A survey drone's fuselage has a top hatch, and along the right side of its opening something must locate the hatch and back the 1 mm seam against rain. Heights are from the ground, x from the nose. The fuselage skin is 1.5 mm thick and ends at z 258; the hatch skin, equally thick, starts at z 259. At the seam the outside half width is about 71 mm at x 103, 101 mm from x 295 to 385 and 98 mm at x 499.

Latch plates inside the fuselage reach up to z 253, and keeper plates inside the hatch lean with its skin and start at about z 265.7 beside it and 264.7 at their inner face. Separate strips back the opening's ends, ahead of x 102.7 and behind x 499.6. The hatch comes off at every battery change, outdoors, and 150 of these are needed a year.

The strip has to follow a curved skin closely and survive being knocked by the hatch, so I form it from polycarbonate to the inside of the fuselage and cut it out. It's then the same plastic as a formed skin and bonds to it with a 0.15 mm glue line.

Its foot runs from x 103 to 499, just short of the end strips, and it stands from z 253.5 to 265, which fits between the latch and keeper plates. Under the keeper plates only about 0.4 mm is left, so the top edge mustn't be cut high. The lower 4.5 mm is bonded to the fuselage. The rest stands free and reaches 6 mm up behind the hatch's edge, so the hatch is guided sideways and water meets a wall behind the seam. The end strips slope away from this one, so upright ends would leave 1 to 2 mm of the seam at each end with no wall behind it. From z 257.6 in front and 255.4 at the rear, the ends therefore lean out along the end strips' edges, 48° forward and 20° aft, and reach x 94.8 and 502.5 at the top. That leaves a slit of 0.3 mm at each end. I have both filled with sealant, flush with the strips' outer faces, and it cures before the hatch goes on; the model still lacks this sealant. One millimetre of thickness is enough, since the latches hold the hatch down and the lip only guides it.

The model, in CadQuery:

```python
"""Hatch lip right."""

import math
import cadquery as cq

POD_WALL = 1.5
BOND = 0.15
DRAFT = 2  # of the fuselage halves at their seam
POD = [
    (-6, 0, 200, 200, 2.0, 2.0),
    (5, 28, 168, 236, 2.0, 2.1),
    (22, 44, 152, 260, 2.0, 2.2),
    (50, 60, 141, 287, 2.0, 2.4),
    (94, 76, 134, 318, 2.0, 2.6),
    (160, 91, 129, 342, 2.1, 2.7),
    (230, 100, 126, 352, 2.2, 3.0),
    (295, 104, 124, 355, 2.2, 3.1),
    (385, 105, 121, 349, 2.2, 3.2),
    (475, 105, 119, 339, 2.1, 3.2),
    (560, 105, 117, 332, 2.1, 3.2),
    (700, 104, 114, 328, 2.1, 3.2),
    (800, 100, 112, 317, 2.6, 3.2),
    (900, 90, 112, 293, 2.9, 3.0),
    (958, 77, 115, 279, 2.8, 2.7),
    (1000, 60, 136, 261, 2.3, 2.3),
    (1025, 44, 155, 244, 2.1, 2.1),
    (1040, 28, 172, 228, 2.0, 2.0),
]
WAIST = 0.42  # height of the widest line, as a share of the depth
HATCH_Z = 259
LIP_FROM, LIP_TO, LIP_BELOW, LIP_ABOVE, LIP_WALL = 103, 499, 5.5, 6, 1.0
LIP_ENDS = (48, 1.4), (20, 3.6)  # front and rear: lean from upright, and how far below the hatch's edge it begins
ACROSS = cq.Location(cq.Plane.named("YZ"))  # stands a flat piece across the aircraft


def blend(rows, at, stretch=lambda d: d):
    """The sizes between rows, on curves that pass through them and never overshoot."""
    us = [stretch(r[0] - rows[0][0]) for r in rows]
    u = stretch(max(at - rows[0][0], 0))
    rates = [[(q - p) / (ub - ua) for p, q in zip(a[1:], b[1:])] for a, b, ua, ub in zip(rows, rows[1:], us, us[1:])]
    slopes = [rates[0], *([2 * p * q / (p + q) if p * q > 0 else 0 for p, q in zip(a, b)] for a, b in zip(rates, rates[1:])), rates[-1]]
    k = min(sum(v <= u for v in us), len(rows) - 1) - 1
    h = us[k + 1] - us[k]
    t = (u - us[k]) / h
    return [(1 + 2 * t) * (1 - t) ** 2 * a + t * (1 - t) ** 2 * h * p + t * t * (3 - 2 * t) * b + t * t * (t - 1) * h * q
            for a, b, p, q in zip(rows[k][1:], rows[k + 1][1:], slopes[k], slopes[k + 1])]


def gauge(rows, x, wall):
    """Half width, bottom, top and the two shape figures of a round-nosed body at x, a wall inside its skin."""
    near = [(blend(rows, x + wall * math.sin(t), math.sqrt), wall * math.cos(t)) for t in map(math.radians, range(-84, 85, 6))]
    return (min(r[0] - d for r, d in near), max(r[1] + d for r, d in near), min(r[2] - d for r, d in near), *blend(rows, x, math.sqrt)[3:])


def pod_section(x, wall=0.0):
    """The fuselage's section at x, drawn flat: across and up."""
    half, bottom, top, above, below = gauge(POD, x, wall)
    waist, draft, step, points = bottom + WAIST * (top - bottom), math.tan(math.radians(DRAFT)), 10, []
    for t in map(math.radians, range(-90, 91, step)):
        full, high = (above, top - waist) if t > 0 else (below, waist - bottom)
        r = (abs(math.cos(t)) ** full + abs(math.sin(t)) ** full) ** (-1 / full)
        points.append(cq.Vector(half * r * math.cos(t), waist + (high - draft * half * r * math.cos(t)) * r * math.sin(t)))
    tangents = [cq.Vector(s, draft) * (half * math.radians(step)) for s in (1, -1)]
    side = cq.Edge.makeSpline(points, tangents=tangents, parameters=list(range(len(points))), scale=False)
    return cq.Wire.assembleEdges([side, side.mirror("YZ")])


def pod(wall=0.0):
    """The fuselage from nose to cowl as one solid, or the room a wall inside it."""
    start, end, count = POD[0][0] + wall + 0.2, POD[-1][0] + bool(wall), 60
    stations = [start + (end - start) * (1 - math.cos(math.pi * (k + 0.5) / (count + 3))) / (1 - math.cos(math.pi * (count + 0.5) / (count + 3))) for k in range(count + 1)]
    sections = [pod_section(x, wall).moved(cq.Location((x, 0, 0)) * ACROSS) for x in stations]
    return cq.Workplane(obj=cq.Solid.makeLoft(sections))


def lip_room():
    """The strip's room on the right side: its ends lean along the end strips' edges, and sealant fills the 0.3 mm between."""
    low, high = HATCH_Z - LIP_BELOW, HATCH_Z + LIP_ABOVE
    front_z, rear_z = (HATCH_Z - drop for _, drop in LIP_ENDS)
    front, rear = (math.tan(math.radians(lean)) * (LIP_ABOVE + drop) for lean, drop in LIP_ENDS)
    return (
        cq.Workplane("XZ")
        .polyline([(LIP_FROM, low), (LIP_TO, low), (LIP_TO, rear_z), (LIP_TO + rear, high), (LIP_FROM - front, high), (LIP_FROM, front_z)])
        .close()
        .extrude(-200)
    )


def make_hatch_lip_right():
    """Bonded behind the right side of the opening, it locates the hatch and backs the seam against rain"""
    return (
        pod(POD_WALL + BOND)
        .intersect(lip_room())
        .cut(pod(POD_WALL + BOND + LIP_WALL))
    )


result = make_hatch_lip_right()
```
